- The lid hinge of a bench machine stands on a 1.5 mm deck of 304 sheet, near its corner. This part strengthens the deck from below.
- Datum: midway between the hinge's two M5 screws, which are 26 apart on a line square to the deck's diagonal. They pass up through this part and the deck into the hinge block, which is 20 mm thick along the diagonal.
- The deck's edges run at 45° to the screw line, 38 and 46 mm from the datum. Toward the middle of the deck, a large bowl opening begins 25 mm from the datum.
- Worst load: someone pushes the open lid, and the hinge tilts with 18 N m about the screw line.
- Solvent spills and vapour; permanently fixed. 120 needed yearly.

18 N m over the block's half thickness of 10 mm pulls the screws with 1,800 N, or 900 N each. Their heads would dish a bare 1.5 mm deck. I put a 3 mm plate under it; by itself it is 2³ = 8 times as stiff as the deck for the same width.

It is 304, so that it welds to the deck without a foreign metal in a place that sees spills. A flat blank suits the laser, and no tool is needed.

The plate is 96 mm long across the corner, which spreads the load toward both deck sides, and 30 mm wide, which stays 10 mm off the bowl opening. Its square outer corners would reach (15 + 48) / √2 = 44.5 mm toward an edge that is only 38 away. Cutting them by 16 mm at 45° makes them run parallel to the deck's edges, with 4.6 mm left. The screw holes are 5.5 mm.

The model, in build123d:

```python
"""Hinge backing. Welded across the deck's corner, it leads a push on the open lid into the bowl and the deck's sides."""

from build123d import *

DOWN = (Align.CENTER, Align.CENTER, Align.MAX)
CLEAR = {3: 3.4, 4: 4.5, 5: 5.5, 6: 6.6}  # ISO 273, medium
HINGE_SCREW_PITCH = 26
BACKING = (30, 96, 3)
BACKING_CORNER = 16


def holes(places, diameter, depth):
    """Holes that run along -z of each place."""
    with Locations(*places):
        Cylinder(diameter / 2, depth, align=DOWN, mode=Mode.SUBTRACT)


def circle_of(radius, count, z=0, start=0):
    return [Rot(0, 0, start + 360 * k / count) * Pos(radius, 0, z) for k in range(count)]


HINGE_SCREWS = circle_of(HINGE_SCREW_PITCH / 2, 2, start=90)

with BuildPart() as backing:
    with BuildSketch() as outline:
        Rectangle(*BACKING[:2])
        chamfer(outline.vertices().group_by(Axis.X)[-1], BACKING_CORNER)
        fillet(outline.vertices(), BACKING[2])
    extrude(amount=-BACKING[2])
    holes(HINGE_SCREWS, CLEAR[5], BACKING[2])

result = backing.part
```
